A hand lever that raises and lowers laboratory glass ends in a round grip, and this is the grip's lower half. It stands on a flat steel plate 59 mm across. Measured up from that plate, a cap 60 mm across closes it: the cap's spigot, 54.6 mm across at its tip, reaches down to 13 mm, its outer edge ends at 16.5 mm, and its two 7 mm bosses, 28 mm apart, end at 2.5 mm, where 3.5 mm screws come up through the plate into them. The hand presses and pushes with up to 50 N and the surface is wiped with ethanol; 3,000 are needed a year.

The screws pull the cap's bosses toward the plate, so this half only has to be a cup whose floor is pinched between them. The floor is 2.5 mm thick, which is the room the bosses leave, and the wall is the same for even cooling.

It is injection-moulded in PC-ABS. The wall stands 15 mm high, 60 mm across at the mouth and 0.6 mm less at the foot, so it leaves the mould freely. The mouth is 55 mm inside and takes the spigot with about 0.15 mm of play all round at its tip. The rim stops 1.5 mm short of the cap's edge, so the bosses seat first and the joint shows as an even groove.

A 1 mm radius joins wall and floor inside. Two 4 mm holes let the 3.5 mm screws pass without cutting a thread here.

The model, in CadQuery:

```python
"""Grip cup."""

import cadquery as cq

LEVER_T = 3
GRIP_D = 60
GRIP_Z = 11
GRIP_SEAM = 29
GRIP_FLOOR = GRIP_Z + LEVER_T
GRIP_SCREWS = [(-14, 0), (14, 0)]
SKIN = 2.5

r, h = GRIP_D / 2, GRIP_SEAM - GRIP_FLOOR

cup = (
    cq.Workplane("XZ")
    .polyline([(0, 0), (r - 0.3, 0), (r, h), (r - SKIN, h), (r - SKIN - 0.3, SKIN), (0, SKIN)])
    .close()
    .revolve(360, (0, 0), (0, 1))
    .edges(cq.selectors.NearestToPointSelector((0, 0, SKIN)))
    .fillet(1)
)
screws = cq.Workplane("XY").pushPoints(GRIP_SCREWS).circle(4 / 2).extrude(SKIN)

result = cup.cut(screws)
```
